Keep fingers out of a hydraulic tube clamp that closes with 13.7 kN, yet let a welding beam in from above. Hot spatter lands on the guard.

Datum: the tube's axis, y to the rear, heights from the deck. The clamp is 100 wide. Its front wall, 90 high, ends at y = –95. From there back to y = 75 nothing is above 73, and the jaws end at y = 28.5. The clamp's sides are only 44 high near the tube. M4 threads lie in both flanks at y = –50 and 25, height 50. Grease nipples stick out of the flanks at y = –50, up to height 34.

The seam lies at y = 2.5 and is 53 long; the torch's tip passes at height 85. A pusher 8 wide, its top at 58, comes in at y = 0 from the left on one clamp and from the right on the other. Opposite the pusher a steel stop for the tube stands 1.5 inside the flank, from y = –6.5 to 10 and up to height 60. One guard must fit both clamps; 24 a year.

The danger lies on top and at both flanks, so the guard is a folded channel open at its ends. Bare 1.5 mm stainless 304 stands the spatter, and the laser cuts the openings before folding.

Its top is at 76.5, leaving 2 mm over the jaws and 8.5 under the torch. It runs from y = –94.5, half a millimetre behind the front wall, to 40, well past the jaws. The flanks reach down to 37: below the clamp's 44 mm sides, above the nipples. Inside it measures 100 mm, so it is sprung over the clamp without play.

The beam slot is 66 x 4 mm, 6.5 past each end of the seam. The jaws are only 3.5 mm below the outer face. Under a 6 mm slot EN ISO 13857 asks for 10, so a fingertip would not be safe; for 4 mm it asks for only 2, and the beam still has 2 mm to either side of the seam's line. Both flanks have a 10 mm notch up to 59 for the pusher, so one guard fits either clamp; the tube's stop closes the idle notch from behind.

The part in FreeCAD (millimetres):

```python
"""Clamp guard. Upside down, about the middle of its top."""

import FreeCAD as App
import Part
from FreeCAD import Vector
import math

LEFT = Vector(-1, 0, 0)


def pair(half, middle=0):
    return (middle - half, middle + half)


CLEARANCE = {3: 3.4, 4: 4.5, 5: 5.5, 6: 6.6, 8: 9, 10: 11}
thin = 1.5
beam_y = 140
tube_thick = 7
tube_skin = 1
clamp_half, clamp_y, clamp_wall, clamp_heights = 50, (-120, 75), 25, (90, 44, 73)  # front wall, sides, anvil
pocket_y = (clamp_y[0] + clamp_wall, 9)
gib_thick = 12
gib_y = -50
gib_top = clamp_heights[1] + gib_thick
anvil_nose = tube_thick / 2
seam_y = beam_y + anvil_nose - tube_skin
guard_y, guard_z, beam_slot, toe_notch = (pocket_y[0] + 0.5, 40), (37, 76.5), (66, 4), (10, 59)  # covers the jaws and the gap that opens behind the front wall as they close; a wider slot would let a fingertip reach the jaws
guard_screws = [(gib_y, gib_top - gib_thick / 2), (25, gib_top - gib_thick / 2)]


def block(xs, ys, zs):
    return Part.makeBox(xs[1] - xs[0], ys[1] - ys[0], zs[1] - zs[0], Vector(xs[0], ys[0], zs[0]))


def slot(x, y, length, width, depth):
    r = width / 2
    a = length / 2 - r
    edges = [
        Part.LineSegment(Vector(x - a, y - r, 0), Vector(x + a, y - r, 0)),
        Part.Arc(Vector(x + a, y - r, 0), Vector(x + a + r, y, 0), Vector(x + a, y + r, 0)),
        Part.LineSegment(Vector(x + a, y + r, 0), Vector(x - a, y + r, 0)),
        Part.Arc(Vector(x - a, y + r, 0), Vector(x - a - r, y, 0), Vector(x - a, y - r, 0)),
    ]
    return Part.Face(Part.Wire([e.toShape() for e in edges])).extrude(Vector(0, 0, depth))


def tray(length, width, height, thick=thin):
    """Sheet bent over a radius of its thickness, given outside, with a flange on the left and on the right."""
    corner = 2 * thick
    out = length / 2
    flat = out - corner

    def p(x, z):
        return Vector(x, -width / 2, z)

    def line(a, b):
        return Part.LineSegment(p(*a), p(*b)).toShape()

    def bend(a, b, side, radius):
        d = radius * math.sqrt(0.5)
        return Part.Arc(p(*a), p(side * (flat + d), corner - d), p(*b)).toShape()

    section = Part.Wire([
        line((-out, height), (-out, corner)),
        bend((-out, corner), (-flat, 0), -1, corner),
        line((-flat, 0), (flat, 0)),
        bend((flat, 0), (out, corner), 1, corner),
        line((out, corner), (out, height)),
        line((out, height), (out - thick, height)),
        line((out - thick, height), (out - thick, corner)),
        bend((out - thick, corner), (flat, thick), 1, thick),
        line((flat, thick), (-flat, thick)),
        bend((-flat, thick), (-out + thick, corner), -1, thick),
        line((-out + thick, corner), (-out + thick, height)),
        line((-out + thick, height), (-out, height)),
    ])
    return Part.Face(section).extrude(Vector(0, width, 0))


middle, height, half = sum(guard_y) / 2, guard_z[1] - guard_z[0], clamp_half + thin
part = tray(2 * half, guard_y[1] - guard_y[0], height)
part = part.cut(slot(0, seam_y - beam_y - middle, *beam_slot, thin))
part = part.cut(block(pair(half), pair(toe_notch[0] / 2, -middle), (guard_z[1] - toe_notch[1], height)))
for y, z in guard_screws:
    part = part.cut(Part.makeCylinder(CLEARANCE[4] / 2, 2 * half, Vector(half, y - middle, guard_z[1] - z), LEFT))

result = part
Part.show(result)
```
